We set the speed of a pneumatic valve drive by narrowing its two air ways, one screw for each. Design that screw.

It works in a port in an aluminium manifold. Depths are from the manifold's front face. A circlip with an 8.4 mm opening has its inner face at 2 mm and keeps the screw in. An M10 x 1 thread runs from there to 8.2 mm, and its run-out to 9.7 mm. A plain 8 mm bore starts at 10.2 mm and ends at 21 mm. The air way, 5.5 mm across, crosses this bore at right angles, its axis 18 mm deep.

Backed out against the circlip, the screw should leave half the air way open; three turns in should close it. It's adjusted by screwdriver through the circlip, with the air off, and must then stay where it was put. Air at up to 0.6 MPa mustn't leak out past it. The drive gets hot when the valve is baked at 120 °C. Quantity: 120 a year.

The length follows from the port: from the circlip at 2 mm to the air way's axis at 18 is 16 mm. Three turns of 1 mm pitch bring the tip to 21 mm, just past the air way's far side at 20.75. The tip's edge is broken by only 0.2 mm, so the full diameter reaches 20.8. With a 0.5 mm chamfer it would end at 20.5, and air would still get round the tip. The sliding fit will still let a little air past, so a closed screw doesn't hold the drive still.

The head is an M10 x 1 thread 3.5 mm long, wider than the circlip's opening, so the screw can't come out. Air pushes on it with only 50 mm² x 0.6 MPa = 30 N. A slot 1.5 mm wide and deep takes the screwdriver.

The plunger is 7.95 mm, a sliding fit that covers the whole width of the air way. Its groove, 5.5 mm at the floor, holds a 1.5 mm O-ring squeezed 0.25 mm. The ring seals, and its drag keeps the setting. It must be FKM, as NBR would harden in the heat of the bake. The groove lies 8.2 to 10.2 mm from the outer end. Over all three turns it stays in the plain bore and stops just short of the air way, whose edge would cut the ring.

C360 brass suits a small part that is turned, threaded and slotted.

The model, in build123d:

```python
"""Throttle screw. M10 x 1. Its plunger narrows the air way as it is screwed in; a circlip keeps it from coming out.
z runs inward from the screw's outer end, which lies 2 mm behind the manifold's front face when backed out."""

from build123d import *

PLAY = 0.05
BREAK = 0.5
TIP_BREAK = 0.2  # small, so that the full diameter passes the air way's far side
MANIFOLD_Y = -40
AIR_Y = -22
LOCK_PIN_D = 8
THROTTLE_THREAD = 10
THROTTLE_HEAD_L = 3.5
THROTTLE_SUNK = 2
THROTTLE_RING = (5.5, 1.5)
THROTTLE_RING_DEPTH = 11.2
THROTTLE_L, THROTTLE_SLOT = AIR_Y - MANIFOLD_Y - THROTTLE_SUNK, 1.5


def turned(outline):
    """A solid of revolution about z from (radius, z) corners."""
    with BuildPart() as part:
        with BuildSketch(Plane.XZ):
            with BuildLine():
                Polyline(*outline, close=True)
            make_face()
        revolve(axis=Axis.Z)
    return part.part


def ring_groove(inner_d, outer_d, z, width, root=0):
    """Cuts a groove about z, with its middle at that height, and that radius in its inner corners."""
    with BuildSketch(Plane.XZ) as section:
        with Locations((inner_d / 2, z)):
            Rectangle((outer_d - inner_d) / 2, width, align=(Align.MIN, Align.CENTER))
        if root:
            fillet(section.vertices().group_by(Axis.X)[0], root)
    revolve(section.sketch, Axis.Z, mode=Mode.SUBTRACT)


r, plunger = THROTTLE_THREAD / 2, (LOCK_PIN_D - PLAY) / 2
with BuildPart() as part:
    add(turned([(0, 0), (r - BREAK, 0), (r, BREAK), (r, THROTTLE_HEAD_L - BREAK), (r - BREAK, THROTTLE_HEAD_L), (plunger, THROTTLE_HEAD_L),
                (plunger, THROTTLE_L - TIP_BREAK), (plunger - TIP_BREAK, THROTTLE_L), (0, THROTTLE_L)]))
    ring_groove(THROTTLE_RING[0], THROTTLE_THREAD, THROTTLE_RING_DEPTH - THROTTLE_SUNK, THROTTLE_RING[1] + BREAK)
    Box(THROTTLE_THREAD, THROTTLE_SLOT, 2 * THROTTLE_SLOT, mode=Mode.SUBTRACT)

result = part.part
```
